- Closes the front of a simulator's footwell, ties its two front posts together and carries the cockpit's junction box.
- Datum: mid-width, on the front face of the posts, where they turn 45° down and back. The posts are 50 mm square, 410 between centres, and run 497 mm upwards. The lower tubes' straight front faces run 179 mm from the bend.
- Junction box behind the plate: 120 wide, 180 high, 0.5 kg, centred 273 up; two M5 screws 120 apart vertically on the centre line.
- Also M5: a cable clamp 441 up on the centre line, and an earth screw 413 up, 78 to one side, which needs bare metal.
- The middle screen's two leads pass forward over the plate's top edge; the top 37 mm between the posts stay open for them.
- The driver's feet need fresh air.
- Feet may kick it from inside. The cockpit tilts and shakes all day.
- One per machine; 120 a year.

One sheet with one bend follows the posts and the sloping tubes below them, so I laser-cut 2 mm DC01 and fold it by 45°. The upright part is 461 mm high and the sloping part 175.

The plate is 444 mm wide on a frame 460 wide. The 8 mm of tube left bare on each side takes the weld. Welded along both posts, the sheet resists their racking sideways, which a screwed cover would do less well.

Eight upright slots, 104 × 20 mm, let air in. They stand in pairs 100 and 140 from the centre line, clear of the junction box, whose half width is 60.

Four 5.5 mm holes take the screws for box, clamp and earth. The plate is powder-coated with the frame, and the earth point is masked so that its lug meets steel.

CAD program (CadQuery, mm):

```python
"""Nose plate. Origin: mid-width, at the bend's outer corner, 2 in front of the brief's datum and 0.8 below it; x points back, to the driver."""

import math
import cadquery as cq

COCKPIT_EARTH = (78, 1140)
TUBE, FRAME_HALF = 50, 230
POST_X = -750
CHIN = 112
LOWER_Z = 625
PLATE_T, PLATE_TOP = 2, 1187
JUNCTION_Z = 1000
JUNCTION_SCREW = 60
NOSE_CLAMP_Z = 1168
CLEARANCE = {3: 3.4, 4: 4.5, 5: 5.5, 6: 6.6, 8: 9, 10: 11, 12: 13.5}


def sin(degrees):
    return math.sin(math.radians(degrees))


def cos(degrees):
    return math.cos(math.radians(degrees))


def tan(degrees):
    return math.tan(math.radians(degrees))


NOSE_X = POST_X - TUBE / 2
CHIN_TOP, CHIN_FOOT = LOWER_Z + CHIN - TUBE / 2 * tan(22.5), POST_X + CHIN - TUBE / 2 * tan(22.5)
NOSE_Z = CHIN_TOP - PLATE_T * tan(22.5)  # the nose plate's bend, outside
CHIN_L = (CHIN_FOOT - NOSE_X) / cos(45) - 4
NOSE_SLOTS = [(y, z) for y in (-140, -100, 100, 140) for z in (170, 290)]  # air slots
JUNCTION_SCREWS = [(0, JUNCTION_Z + s * JUNCTION_SCREW - NOSE_Z) for s in (-1, 1)]
CLAMP_SCREW = (0, NOSE_CLAMP_Z - NOSE_Z)
EARTH_SCREW = (COCKPIT_EARTH[0], COCKPIT_EARTH[1] - NOSE_Z)

top = PLATE_TOP - NOSE_Z
foot_x, foot_z = CHIN_L * cos(45), -CHIN_L * sin(45)
inner_z = PLATE_T * tan(22.5)  # the bend's inner corner

plate = (
    cq.Workplane("XZ")
    .polyline([
        (0, top),
        (0, 0),
        (foot_x, foot_z),
        (foot_x + PLATE_T * sin(45), foot_z + PLATE_T * cos(45)),
        (PLATE_T, inner_z),
        (PLATE_T, top),
    ])
    .close()
    .extrude(FRAME_HALF - 8, both=True)
)

# the bend, one thickness in radius inside
plate = plate.edges("|Y").edges(cq.selectors.NearestToPointSelector((0, 0, 0))).fillet(2 * PLATE_T)
plate = plate.edges("|Y").edges(cq.selectors.NearestToPointSelector((PLATE_T, 0, inner_z))).fillet(PLATE_T)

slots = cq.Workplane("YZ").pushPoints(NOSE_SLOTS).slot2D(104, 20, 90).extrude(PLATE_T)
holes = (
    cq.Workplane("YZ")
    .pushPoints([*JUNCTION_SCREWS, CLAMP_SCREW, EARTH_SCREW])
    .circle(CLEARANCE[5] / 2)
    .extrude(PLATE_T + 1)
)

result = plate.cut(slots).cut(holes)
```
